Stop for a small spring-driven paddle that throws pet treats, indoors.

1. The paddle weighs about 7 g and slides on a 4 mm steel rod. On an empty throw from the longest draw, 18 mm, the spring's push falls from 26.4 N to 6.6 N, so it arrives with up to 0.3 J.
2. It must stop within 4 mm of its rest position, without a hard knock.
3. At rest the spring holds it against the stop with 6.6 N, for years. Its face then stands 7 mm from the fixed wall behind the stop.
4. A floor and a side wall run along the rod, each 5.8 mm from its axis. The stop must not rub on them, even when squeezed.
5. It should stay on the rod by itself.
6. Life is 10,000 throws; 60,000 pieces a year.

Stopping 0.3 J in 4 mm means 75 N on average and a squeeze of 57% on a 7 mm length. Solid rubber keeps its volume, so it would have to spread to more than twice its area, and there is no room for that. Microcellular polyurethane closes its own pores and hardly bulges.

The piece is a ring 7 mm long and 10.8 mm across, which leaves 0.4 mm to the floor and the side wall. Its section is about 79 mm². At rest it bears 6.6 / 79 = 0.08 MPa, low enough to limit creep. I estimate a peak of about 140 N, or 1.8 MPa, if the force rises evenly from 6.6 N; it is higher if the foam stiffens late. Peak force and set over time are to be tested.

The bore is 3.9 mm at its wider end, so it grips the 4 mm rod without adhesive.

It is foamed in a shut mould, which gives it a closed skin. A slight draft outside and in the bore lets it come out.

The model, in CadQuery:

```python
"""Bumper. A ring of microcellular polyurethane that grips the rod: it bears the spring's 6.6 N at rest, and stops an empty shot within 4 mm, at about 140 N."""

import math
import cadquery as cq

DRAFT = 0.5
ROD = (4, 60)
BUMPER = 7
BUMPER_D = 10.8


def tan(degrees):
    return math.tan(math.radians(degrees))


outer = BUMPER_D / 2
bore = (ROD[0] - 0.1) / 2
draft = BUMPER * tan(DRAFT)

# The outside narrows upwards, the bore narrows downwards.
bumper = (
    cq.Workplane("XZ")
    .polyline([(bore - draft, 0), (outer, 0), (outer - draft, BUMPER), (bore, BUMPER)])
    .close()
    .revolve(360, (0, 0, 0), (0, 1, 0))
)

result = bumper
```
